A thumb pulls this grip to release the blade lock of a folding tool. It sits outside one handle wall, on the end of a lock bar that crosses the handle.

Datum: blade rivet axis at the wall's outer face, seen from outside with the handle's end to the right and its floor below.

- Bar: 2 mm thick, 2.3 to 4.3 mm below the axis. Its end is a dovetail centred 7.6 mm left, 2.2 mm wide at 0.1 mm above the wall and 3.0 mm at 0.95 mm.
- Travel from there: 0.4 mm left, 2.2 mm right.
- Wall: 1.2 mm thick, its lower edge 6.1 mm below the axis. The floor begins 22 mm left.
- A 4.7 mm rivet head sits on the axis.
- Height above the wall: at most 2.8 mm.
- Pull: 14 N against a spring at the handle's middle, 7.7 mm behind the wall's face, often on this side only; the bar must not tilt and jam.
- Grit and sweat; 300,000 a year.

The grip needs ribs, a dovetail slot and a guide in one small piece, so it is metal injection moulded in 420 stainless.

The thumb face is 9 × 4.8 mm and stands 1.8 mm above the wall. Five ribs at 1.8 mm pitch lie across the pull.

The slot is open on one side only. The pad slides onto the bar from the floor side until the slot's closed end meets it. A small lug is then staked down behind the bar. The dovetail has 0.05 mm of play.

A pull on one side tries to turn the bar. The thumb pulls at the ribs' crests, 1.8 mm above the wall: 14 N × (7.7 + 1.8) mm ≈ 133 N mm. A 16.5 mm rail runs 0.2 mm from the wall's lower edge and keeps the pad in line. A 0.6 mm lip on the rail lies over the wall's face and limits the tilt. Pulled right back, the rail still clears the floor by 0.2 mm.

The model, in FreeCAD:

```python
"""Mirrored pad."""

from math import radians, sqrt, tan

import FreeCAD as App
import Part
from FreeCAD import Vector

WALL = 1.2
WALL_EDGE = 6.1
TANG_R = 6
BAR_T, BAR_W, BAR_Y, WEDGE, WEDGE_L = 2, 4.5, 3.3, 8, 2.6  # its nose is a self-locking wedge
BAR_LOW, BAR_HIGH, WEDGE_RISE = BAR_Y - BAR_T / 2, BAR_Y + BAR_T / 2, WEDGE_L * tan(radians(WEDGE))
BAR_X = -sqrt(TANG_R**2 - (BAR_LOW + WEDGE_RISE) ** 2)  # the bar rides on the rims of half-open implements
PAD_W, PAD_H, PAD_GAP, RIBS, RIB_PITCH, RIB_H = 4.8, 1.8, 0.1, 5, 1.8, 0.4
PAD_L, PAD_AT = RIBS * RIB_PITCH, (-9.4, 4.3)
DOVETAIL, DOVETAIL_PLAY = [(1.1, PAD_GAP), (1.5, 0.95), (-1.5, 0.95), (-1.1, PAD_GAP)], 0.05  # on each end of the bar
STAKE_W, STAKE_T, STAKE_Z = 2, 0.35, 0.6
RAIL_L, RAIL_W, RAIL_TOP, RAIL_GAP, RAIL_LIP = 16.5, 1.8, 0.9, 0.2, 0.6


def round_box(box, radius):
    """Fillets all edges of a box but those of its bottom."""
    bottom = box.BoundBox.ZMin
    return box.makeFillet(radius, [e for e in box.Edges if e.CenterOfMass.z > bottom + 0.01])


def make_pad(staked=True):
    """It slides sideways onto the bar's dovetail, and a lug is staked down behind it."""
    x, y = PAD_AT[0] - PAD_L / 2, PAD_AT[1] - PAD_W / 2
    ribs = [
        Part.makeCylinder(
            RIB_PITCH / 2 - 0.01,
            PAD_W,
            Vector(x + (i + 0.5) * RIB_PITCH, y, PAD_H - RIB_PITCH / 2),
            Vector(0, 1, 0),
        )
        for i in range(RIBS)
    ]
    crown = round_box(Part.makeBox(PAD_L, PAD_W, PAD_H - PAD_GAP, Vector(x, y, PAD_GAP)), 0.7)
    pad = Part.makeBox(PAD_L, PAD_W, PAD_H - RIB_H - PAD_GAP, Vector(x, y, PAD_GAP))
    pad = pad.multiFuse(ribs).common(crown)

    # runs along the wall's edge and keeps the bar square
    rail = Part.makeBox(
        RAIL_L,
        RAIL_W,
        WALL + RAIL_TOP - PAD_GAP,
        Vector(PAD_AT[0] + PAD_L / 2 - RAIL_L, WALL_EDGE + RAIL_GAP, PAD_GAP - WALL),
    )
    rail = round_box(rail, 0.45)

    # a lip on the wall's face keeps it from cocking under one thumb
    lip_l = RAIL_L - PAD_L / 2 - 0.5
    lip = Part.makeBox(
        lip_l,
        RAIL_LIP + RAIL_W / 2,
        RAIL_LIP,
        Vector(PAD_AT[0] - lip_l, WALL_EDGE - RAIL_LIP, PAD_GAP),
    )

    points = [Vector(BAR_X - BAR_W / 2 + px, BAR_HIGH, pz) for px, pz in DOVETAIL]
    dovetail = Part.Face(Part.makePolygon(points + points[:1]))
    dovetail = dovetail.makeOffset2D(DOVETAIL_PLAY, join=2).extrude(Vector(0, -PAD_W, 0))
    pad = pad.fuse(rail).fuse(lip).cut(dovetail)

    if staked:
        stake = Part.makeBox(
            STAKE_W,
            STAKE_T,
            PAD_H - RIB_H - STAKE_Z,
            Vector(BAR_X - BAR_W / 2 - STAKE_W / 2, BAR_LOW - STAKE_T, STAKE_Z),
        )
        pad = pad.fuse(stake)
    return pad.removeSplitter()


staked = True

result = make_pad(staked).mirror(Vector(0, 0, 0), Vector(0, 1, 0))
Part.show(result)
```
